A hydraulic cylinder in a digging grab hangs between pairs of levers on four short pins. Design the pin.

- The lever is 31.75 mm thick with a 35 mm bore. Its outer face offers a round boss 76 mm in diameter. The bore's outer edge can be chamfered as needed.
- The spherical bearing's inner ring has a 35 mm bore, is 25 mm wide and starts 1 mm beyond the lever's inner face. There are 4.5 mm of free depth behind it.
- The pin must go in and come out from the lever's outer side, without disturbing the cylinder.
- It carries 40.4 kN across its axis at the middle of the ring, at every closing, 200,000 times. It must not rock in the lever.
- Grease from a hand gun has to reach the middle of the ring.
- Mud, water and grit. 800 a year.

The pin is a cantilever. The load acts 13.5 mm beyond the lever: 40.4 kN × 13.5 mm = 545 N m, or 130 MPa in a 35 mm shaft with a 7 mm grease bore. That is moderate, but it repeats, so I take 42CrMo4, turned and ground.

A plain pin would rock within its 0.04 mm play. A flange 75 mm in diameter and 14 mm thick, drawn onto the lever by three M8 screws, keeps it square. The highest stress then moves to the flange's root. The root gets a 3 mm radius and a shallow grinding relief, and the lever's chamfer makes room for them.

The shaft is 57.75 mm long and ends flush with the bearing ring. The grease nipple screws into the middle of the flange. The bore runs 49 mm into the shaft, and a 4 mm cross hole opens at the middle of the ring, where little bending is left.

The model, in build123d:

```python
"""Trunnion pin."""

from math import cos, radians, sin
from build123d import *

def polar(r, angle, about=(0, 0)):
    return about[0] + r * cos(radians(angle)), about[1] + r * sin(radians(angle))


def stepped(*steps):
    """Points (r, z) of a turned contour. Each step: diameter, from, to, and the chamfers at its two ends (negative in a bore)."""
    points = []
    for d, z0, z1, c0, c1 in steps:
        points += [(d / 2 - c0, z0), (d / 2, z0 + abs(c0)), (d / 2, z1 - abs(c1)), (d / 2 - c1, z1)]
    return list(dict.fromkeys(points))


T_1_1_4 = 31.75
END_PLAY = 1
GALLERY_D = 7
PIVOT_BEARING, TRUNNION_BEARING = (40, 62, 28, 22, 53), (35, 55, 25, 20, 47)  # ISO 12240-1 series E: bore, outside, widths of inner and outer ring, sphere
LEVER_T = T_1_1_4
PIN_D = PIVOT_BEARING[0]
PIN_PLAY = 0.04
FLANGE_T, ROOT_FILLET = 14, 3  # the flange keeps its pin from tilting, so it is thick and has a round root, which a chamfer of the bore clears
TRUNNION_D = TRUNNION_BEARING[0]
TRUNNION_FLANGE_D = 75
TRUNNION_SCREW_HOLE = 9
TRUNNION_SCREWS = [polar(28, a) for a in (30, 150, 270)]
TRUNNION_L, TRUNNION_DEPTH = LEVER_T + END_PLAY + TRUNNION_BEARING[2], LEVER_T + END_PLAY + TRUNNION_BEARING[2] / 2
TRUNNION = stepped((TRUNNION_D - PIN_PLAY, -TRUNNION_L, 0, 1.5, 0), (TRUNNION_FLANGE_D, 0, FLANGE_T, 0.5, 1))
NIPPLE_D = 8
NIPPLE_THREAD = 8
GREASE_D = 4
GREASE_OVER = 4


def grinding_relief(d, shoulder, r):
    """After DIN 509 E, with room for a radius r at the shoulder."""
    return [(d / 2 + 0.4, shoulder - r - 4.7), (d / 2 - 0.4, shoulder - r - 1.7), (d / 2 - 0.4, shoulder)]


TRUNNION_RELIEF = grinding_relief(TRUNNION_D, 0, ROOT_FILLET)
ABOVE = (Align.CENTER, Align.CENTER, Align.MIN)


def half_section(contour):
    with BuildSketch(Plane.XZ, mode=Mode.PRIVATE) as section:
        Polygon((0, contour[0][1]), *contour, (0, contour[-1][1]), align=None)
    return section.sketch


def circles(part, d):
    return part.edges().filter_by(GeomType.CIRCLE).filter_by(lambda edge: abs(2 * edge.radius - d) < 0.001)


contour = TRUNNION
relief = TRUNNION_RELIEF
fillets = [(2 * TRUNNION_RELIEF[-1][0], ROOT_FILLET)]
screws = TRUNNION_SCREWS
screw_hole = TRUNNION_SCREW_HOLE
grease_depth = TRUNNION_DEPTH

with BuildPart() as pin:
    revolve(half_section(contour), Axis.Z)
    with BuildSketch(Plane.XZ):
        Polygon(*relief, (2 * relief[-1][0], relief[-1][1]), align=None)
    revolve(axis=Axis.Z, mode=Mode.SUBTRACT)
    for d, r in fillets:
        fillet(circles(pin, d).sort_by(Axis.Z)[-1], r)
    with Locations(*screws):
        Hole(screw_hole / 2)
    with Locations((0, 0, FLANGE_T)):
        Hole(NIPPLE_D / 2, NIPPLE_THREAD)
        Hole(GALLERY_D / 2, FLANGE_T + grease_depth + GREASE_OVER)
    with Locations(Plane((0, 0, -grease_depth), z_dir=(0, 1, 0))):
        Cylinder(GREASE_D / 2, PIN_D, align=ABOVE, mode=Mode.SUBTRACT)

result = pin.part
```
